Stiffener for the bracket of an engine's air cleaner.

- The bracket is a Z of 4 mm steel: a shelf, an upright and a seat. Both bends are square, with inside radii of 4.
- Between shelf and seat the upright is 110 high. The seat reaches 85 out from it; the shelf has more room.
- Two stiffeners go into the lower bend and one into the upper.
- The cleaner weighs 2.5 kg, with its centre 220 above the shelf. The engine shakes it at up to 5 g in any direction.
- Engine-room heat and oil; coated with the bracket.
- 900 a year.

Shaking puts 2.5 x 9.81 x 5 = 123 N on the cleaner, or 27 N m at the lower bend. A bare 4 mm fold would flex there, so each bend gets a triangle welded into its corner.

I make all three alike, which leaves one part to cut and none to mix up. The upper bend sets the size: 70 along a seat of 85, and 100 along an upright of 110. In the lower bend the same piece fits easily. Shared by two, 27 N m over a leg of 100 is about 135 N each, so strength isn't the issue and the bracket's own 4 mm S235 will do. It is laser cut and tumbled.

The inner corner is cut off by 8 to clear the bend's radius of 4. The two tips end blunt, 6 wide, because a sharp point would burn away under the weld.

CAD program (OpenSCAD, mm):

```openscad
// Cleaner gusset.

$fn = 96;

PLATE = 4;
CLEANER_GUSSET = [70, 100];

toe = CLEANER_GUSSET[0];
top = CLEANER_GUSSET[1];
snipe = 2 * PLATE;

rotate([90, 0, 0])
    linear_extrude(height = PLATE, center = true)
        polygon([[snipe, 0], [toe, 0], [toe, 6], [6, top], [0, top], [0, snipe]]);
```
